- This plate closes the top of a welded firebox and serves as a hot surface for a kettle.
- Datum: y back from the body's front face, z up from the body's upper edge.
- It is welded onto walls 654 mm apart outside, a front wall at y 0 to 5 and a back plate at y 550 to 555.
- A flue collar stands on it, centred at y 406: 153 mm bore, 158 outside, with three tabs underneath, 10 wide and 6 long, at 120 degrees, one pointing to the rear. A 152 mm pipe drops into the collar and must not fall through.
- A heat shield's inner face is at y 610. Rising air needs at least 25 mm between it and this plate.
- The door's upper edge is at z -63, in front of the body, and the door lifts 26 mm to come off.
- 500 N of pipe and kettle, at about 350 °C.
- Yearly need: 2,000.

Heat and the kettle set the thickness. I choose 8 mm mild steel. Even a strip 100 mm wide on its own, spanning 545 mm with 500 N in the middle, would see only 64 MPa.

The plate is 714 mm wide, so it overhangs each side wall by 30 mm and the weld runs underneath, out of sight. Its rear edge at y 581 leaves 29 mm for the rising air. The front reaches 48 mm past the body and is bent down 17 degrees, which stiffens the free edge. The lip ends near z -13, about 50 mm above the shut door, so the door can still be lifted off.

The flue hole is 141 mm, which leaves a 6 mm ledge inside the collar for the pipe to stand on. Three notches 10.5 mm wide take the collar's tabs with 0.25 mm of play, so the collar centres itself for welding. The plate is laser cut and bent once, and painted after welding.

CAD program (OpenSCAD, mm):

```openscad
// Top.

$fn = 96;

T_TOP = 8;
BEND_RATIO = 1.25; // inside radius of every bend, in thicknesses
TOP_W = 714;
TOP_FRONT = -48;
TOP_BACK = 581;
LIP_CORNER = 8;
LIP_Y = -5;
LIP_ANGLE = 17;
FLUE_Y = 406;
FLUE_HOLE = 141; // the ledge round the hole seats the pipe
COLLAR_BORE = 153;
T_COLLAR = 2.5;
COLLAR_HOLES = [90, 210, 330];
COLLAR_TAB_W = 10;
COLLAR_PLAY = 0.25;

BACK_CORNER = 3;
BEND_STEPS = 8;
eps = 0.01;

function outer_r(t) = (BEND_RATIO + 1) * t;

function arc(centre, r, from, to) = [
    for (i = [0 : BEND_STEPS])
        let (a = from + (to - from) * i / BEND_STEPS)
            centre + r * [cos(a), sin(a)]
];

drop = (LIP_Y - TOP_FRONT) * tan(LIP_ANGLE);
lip_end = [TOP_FRONT, T_TOP - drop];
lip_normal = [sin(LIP_ANGLE), -cos(LIP_ANGLE)];
lip_under = lip_end + lip_normal * T_TOP;

// the bend
bend_centre = [LIP_Y + outer_r(T_TOP) * tan(LIP_ANGLE / 2), T_TOP - outer_r(T_TOP)];

module profile() {
    polygon(concat(
        [[TOP_BACK, T_TOP]],
        arc(bend_centre, outer_r(T_TOP), 90, 90 + LIP_ANGLE),
        [lip_end, lip_under],
        arc(bend_centre, BEND_RATIO * T_TOP, 90 + LIP_ANGLE, 90),
        [[TOP_BACK, 0]]
    ));
}

// what a rounded corner at the origin loses, with the plate towards +x and +y
module corner(r) {
    translate([0, 0, -eps])
        linear_extrude(T_TOP + 2 * eps)
            difference() {
                translate([-eps, -eps]) square(r + eps);
                translate([r, r]) circle(r);
            }
}

// the corners
module corners() {
    for (side = [0, 1])
        mirror([side, 0, 0]) {
            translate([-TOP_W / 2, lip_under[0], lip_under[1]])
                rotate([LIP_ANGLE, 0, 0])
                    corner(LIP_CORNER);
            translate([-TOP_W / 2, TOP_BACK, 0])
                mirror([0, 1, 0])
                    corner(BACK_CORNER);
        }
}

// the flue hole and the notches for the collar's tabs
reach = COLLAR_BORE / 2 + T_COLLAR + COLLAR_PLAY;
notch_w = COLLAR_TAB_W + 2 * COLLAR_PLAY;

module flue() {
    translate([0, FLUE_Y, -eps])
        linear_extrude(T_TOP + 2 * eps) {
            circle(d = FLUE_HOLE, $fn = 256);
            for (a = COLLAR_HOLES)
                rotate(a)
                    translate([0, -notch_w / 2])
                        square([reach, notch_w]);
        }
}

difference() {
    rotate([90, 0, 90])
        linear_extrude(TOP_W, center = true)
            profile();
    corners();
    flue();
}
```
